The shoulder motor of a robot arm stands out of its housing and has to be covered, yet be quick to reach.

From the motor's axis on the housing's machined face, with x to the rear and z up:
- The face is a circle of 88 mm radius with a lobe of 45 mm radius about x = 43, z = -95. Inside a 7 mm land it is open, apart from the bosses of the threads.
- M5 threads: three at 81 mm radius, at 58°, 180° and 238° from x toward z; one at x = 72, z = -119.
- The motor stands out 100 mm square for 40 mm, then 80 mm round as far as 71 mm.
- A gasket of 0.8 mm, squeezed, lies between.

It has to keep out coolant jets (IP65), bear knocks from workpieces and come off with one hex key. We build 300 arms a year.

A deep shell with a lobe suits a sand casting in A356: one pattern and one core, then facing the rim and drilling four holes. Pressing it from sheet would need a dear tool for 300 a year.

The side follows the housing's outline for 48 mm with 1° of draft. From there a crown slopes in to the end face, 89 mm from the rim, so knocks glance off. The wall is 5 mm, and the end lies about 14 mm clear of the motor.

Long screws through the full depth would be awkward, and an outer flange would stand proud. Instead each screw lies in a notch, 13 mm wide and open to the outside, and its head bears on a ledge 9 mm above the rim. The key goes straight in. Inside, a boss behind each notch keeps 5 mm of metal round it. The ledges are cast 1 mm high and spot-faced.

The part in CadQuery (millimetres):

```python
"""Shoulder cap. Its rim lies on z = 0, the gasket's 0.8 mm off the housing's face; x points to the rear, y up (the brief's z) and z out from the housing."""

import math
import cadquery as cq

DRAFT = 1
STOCK = 3
LOBE_X, LOBE_Z, LOBE_R, LOBE_FLANK = 43, -95, 45, 47  # the cable lobe, from the motor's axis
LOBE_FILLET = 14
CAP_RIM_R, CAP_SIDE, CAP_LENGTH, CAP_FACE_R = 88, 48, 89, 65
CAP_WALL, CAP_LEDGE, CAP_NOTCH, CAP_SCREW_R, CAP_SCREW_ANGLES = 5, 9, 13, 81, (58, 180, 238)
SCREW_HOLE_D, SCREW_HEAD_D = 5.5, 10  # M5


def tan(angle):
    return math.tan(math.radians(angle))


def drawn(length):
    """What the draft takes off a side over a length."""
    return abs(length) * tan(DRAFT)


def teardrop(r, z):
    """The shoulder's outline with its cable lobe, where the barrel has radius r."""
    lobe_r = LOBE_R + r - CAP_RIM_R
    fillet_r = LOBE_FILLET + CAP_RIM_R - r
    flank = math.radians(LOBE_FLANK)
    along = cq.Vector(-math.cos(flank), math.sin(flank))
    outward = cq.Vector(-math.sin(flank), -math.cos(flank))
    lobe = cq.Vector(LOBE_X, LOBE_Z)

    # centre of the fillet between the barrel and the lobe's flank
    foot = lobe + outward * (lobe_r + fillet_r)
    b = foot.dot(along)
    centre = foot + along * (-b - math.sqrt(b**2 - foot.dot(foot) + (r + fillet_r) ** 2))

    barrel_end = centre * (r / (r + fillet_r))
    flank_start = centre - outward * fillet_r
    flank_end = lobe + outward * lobe_r
    return (
        cq.Workplane("XY")
        .workplane(offset=z)
        .moveTo(r, 0)
        .threePointArc((-r, 0), (barrel_end.x, barrel_end.y))
        .tangentArcPoint((flank_start.x, flank_start.y), relative=False)
        .lineTo(flank_end.x, flank_end.y)
        .threePointArc((LOBE_X, LOBE_Z - lobe_r), (LOBE_X + lobe_r, LOBE_Z))
        .close()
    )


def shoulder_cap_shape():
    crown = CAP_LENGTH - CAP_SIDE
    crown_r = CAP_RIM_R - drawn(CAP_SIDE)
    crown_taper = math.degrees(math.atan((crown_r - CAP_FACE_R) / crown))
    return (
        teardrop(CAP_RIM_R, 0)
        .extrude(CAP_SIDE, taper=DRAFT)
        .union(teardrop(crown_r, CAP_SIDE).extrude(crown, taper=crown_taper))
        .faces(">Z")
        .edges()
        .fillet(3)
    )


LOBE_SCREW = cq.Location((LOBE_X, LOBE_Z, 0), (0, 0, 1), -40) * cq.Location((LOBE_R + CAP_SCREW_R - CAP_RIM_R, 0, 0))
CAP_SCREWS = [
    *[cq.Location((0, 0, 0), (0, 0, 1), a) * cq.Location((CAP_SCREW_R, 0, 0)) for a in CAP_SCREW_ANGLES],
    LOBE_SCREW,
]


def shoulder_cap_blank():
    """A cap whose screws lie in open notches."""
    cap = shoulder_cap_shape()
    notch = (
        cq.Workplane("XY")
        .workplane(offset=CAP_LEDGE + 1)
        .center(CAP_NOTCH, 0)
        .slot2D(3 * CAP_NOTCH, CAP_NOTCH)
        .extrude(CAP_LENGTH, taper=-DRAFT)
        .val()
    )
    for place in CAP_SCREWS:
        cap = cap.cut(cq.Workplane(obj=notch.moved(place)))
    return cap


def shoulder_cap_room():
    bottom = -STOCK - 1
    side = CAP_SIDE + STOCK - 1
    side_r = CAP_RIM_R - CAP_WALL
    room = (
        teardrop(side_r, bottom)
        .extrude(side, taper=1.5)
        .union(
            teardrop(side_r - side * tan(1.5), bottom + side)
            .extrude(CAP_LENGTH - CAP_SIDE - CAP_WALL + 2, taper=28)
        )
        .faces(">Z")
        .edges()
        .fillet(3)
    )

    # Metal behind the notches, taken out of a room.
    boss_r = CAP_NOTCH / 2 + CAP_WALL
    boss = cq.Solid.makeCone(
        boss_r, boss_r + drawn(3 * CAP_LENGTH), CAP_LENGTH - bottom, pnt=cq.Vector(0, 0, bottom)
    )
    for place in CAP_SCREWS:
        room = room.cut(cq.Workplane(obj=boss.moved(place)))
    return room


blank = shoulder_cap_blank()
room = shoulder_cap_room()
cover = blank.cut(room)

# Through holes for the screws, with the heads' seats sunk into the notches
screw_points = [place.toTuple()[0][:2] for place in CAP_SCREWS]
result = (
    cover.copyWorkplane(cq.Workplane("XY", origin=(0, 0, CAP_LEDGE + 1)))
    .pushPoints(screw_points)
    .cboreHole(SCREW_HOLE_D, SCREW_HEAD_D, 1)
)
```
